- Supports one thin skin of a drone's tailplane and passes the air load to its spar. It fills half the thickness, from the chord plane to the skin.
- Datum: x out from the centreline, y aft from the leading edge at the centreline.
- Room: x 35 to 412, between two end fittings. Over the full panel, x 0 to 420, the chord falls from 260 to 172 mm and the thickness from 26 to 17 mm, and the leading edge moves 15 mm aft. The section is symmetric.
- The skin is 0.5 mm plastic.
- A 10 mm carbon spar lies on the chord plane at y 115 and ends at x 355. A matching core closes over its other half.
- Up to 75 N on the whole tailplane.
- It sits far behind the balance point, so every gram counts. 120 a year.

Weight at the tail decides this part. A solid half would be stiff enough but mostly wasted, so I rout rigid foam into a lattice and leave nearly four fifths of it open.

What stays has a job. A nose at least 6 mm wide backs the skins' seam at the leading edge. Ribs 5 mm wide stand at both ends and at x 162 and 285. Stringers 3 mm wide run along the span at y 41, 77, 115 and 157, so the skin spans no more than about 52 mm. The core stops at 92% of the chord, where foam would be too thin to cut cleanly.

As far as x 355 the stringer at y 115 stands on top of the spar and brings the load straight in. The ribs that cross the spar have half-round notches 10.3 mm wide.

The groove stops at x 361, just past the spar, so the stringer keeps its full 6 to 7 mm of height from there on. A groove cut right through to x 412 would leave a strip only 1.2 to 2 mm high with nothing under it, and the skin out there could span 77 mm across the chord instead of 39.

The flat chord plane is the reference face, and all windows go right through with 4 mm corners for the cutter. The section is symmetric, so the same piece turned over fits the other side.

The part in FreeCAD (millimetres):

```python
"""Tailplane core B. It is drawn at negative x, so the brief's x is -x here, and y is 1735 more than the brief's. Z is up from the chord plane."""

import math

import FreeCAD as App
import Part
from FreeCAD import Vector

SKIN = 0.5
BOND = 0.12
LIP = 8  # spigot of a tip or cap inside the skins
TUBE_FIT = 0.3  # room on the diameter for glue and for an unground carbon tube's scatter
CORE_CHORD, CORE_CORNER, THROUGH = 0.92, 4, 40  # a core's share of the chord, its pockets' corners, the depth of a window
CORE_RIB, CORE_STRINGER, CORE_NOSE = 5, 3, 7  # what the windows leave of the rigid foam
TAILPLANE = (420, (1735, 1750), (260, 172), (26, 17))  # span, then le, chord and thick at root and tip
TAIL_CENTRE = 27
TAIL_SPAR_Y = 1850
TAIL_SPAR_D = 10
TAIL_SPAR_L = 710
SPAR_ROOM = 6  # from the spar's end to the groove's; beyond it the stringer keeps its full height


def steps(a, b, count):
    return [a + (b - a) * k / count for k in range(count + 1)]


def station(panel, x):
    """The section's le, chord and thick at x."""
    span, *sizes = panel
    return [a + (b - a) * x / span for a, b in sizes]


def foil_point(foil, u, inset=0.0):
    """(y, z) on the upper surface of a four-digit section, at u squared of its chord, moved inward by inset."""
    le, chord, thick = foil

    def on(u):
        s = u * u
        half = 5 * thick * (0.2969 * u - 0.126 * s - 0.3516 * s**2 + 0.2843 * s**3 - 0.1036 * s**4) + 0.4 * s
        return le + s * chord, half
    (y, z), (y0, z0), (y1, z1) = on(u), on(u - 1e-5), on(u + 1e-5)
    k = inset / math.hypot(y1 - y0, z1 - z0)
    return y + k * (z1 - z0), z - k * (y1 - y0)


def lattice(panel, ends, ribs, stringers):
    """Windows that leave a nose, ribs and stringers."""
    places, windows = (ends[0] + CORE_RIB / 2, *ribs, ends[1] - CORE_RIB / 2), []
    for x0, x1 in zip(places, places[1:]):
        le, chord, thick = station(panel, x1)
        front, back = le + CORE_NOSE, le + CORE_CHORD * chord - CORE_STRINGER
        for a, b in zip((-math.inf, *stringers), (*stringers, math.inf)):
            y0, y1 = max(a + CORE_STRINGER / 2, round(front)), min(b - CORE_STRINGER / 2, round(back))
            if y1 - y0 > 2 * CORE_CORNER:
                windows.append(((x0 + CORE_RIB / 2, x1 - CORE_RIB / 2), (y0, y1)))
    return windows


def core_outline(panel, x):
    """The closed section at x: a spline under the skin, the rear face and the chord plane."""
    foil = station(panel, x)
    points = [Vector(x, *foil_point(foil, u, SKIN + BOND)) for u in steps(0, math.sqrt(CORE_CHORD), 20)]
    curve = Part.BSplineCurve()
    curve.interpolate(Points=points, Parameters=steps(0, 1, len(points) - 1))
    corner = Vector(x, points[-1].y, 0)
    return Part.Wire([
        curve.toShape(),
        Part.LineSegment(points[-1], corner).toShape(),
        Part.LineSegment(corner, points[0]).toShape(),
    ])


def window_block(x, y):
    """A block with rounded upright edges, through the whole core."""
    block = Part.makeBox(x[1] - x[0], y[1] - y[0], 2 * THROUGH, Vector(x[0], y[0], -THROUGH))
    upright = [e for e in block.Edges if e.BoundBox.ZLength > THROUGH]
    return block.makeFillet(CORE_CORNER, upright)


# A rigid foam lattice from the chord plane to one skin: it backs the skin and the seam at the nose, and takes the air load to the spars.
ends = (TAIL_CENTRE + LIP + BOND, TAILPLANE[0] - LIP - BOND)
core = Part.makeLoft([core_outline(TAILPLANE, x) for x in ends], True, True)

# The spar's groove, drawn from its outer end so that the cylinder's seam lies below the chord plane
groove_length = TAIL_SPAR_L / 2 + SPAR_ROOM
groove = Part.makeCylinder((TAIL_SPAR_D + TUBE_FIT) / 2, groove_length, Vector(groove_length, TAIL_SPAR_Y, 0), Vector(-1, 0, 0))
core = core.cut(groove)

for x, y in lattice(TAILPLANE, ends, (162, 285), (1776, 1812, TAIL_SPAR_Y, 1892)):
    core = core.cut(window_block(x, y))

result = core.mirror(Vector(0, 0, 0), Vector(1, 0, 0))
Part.show(result)
```
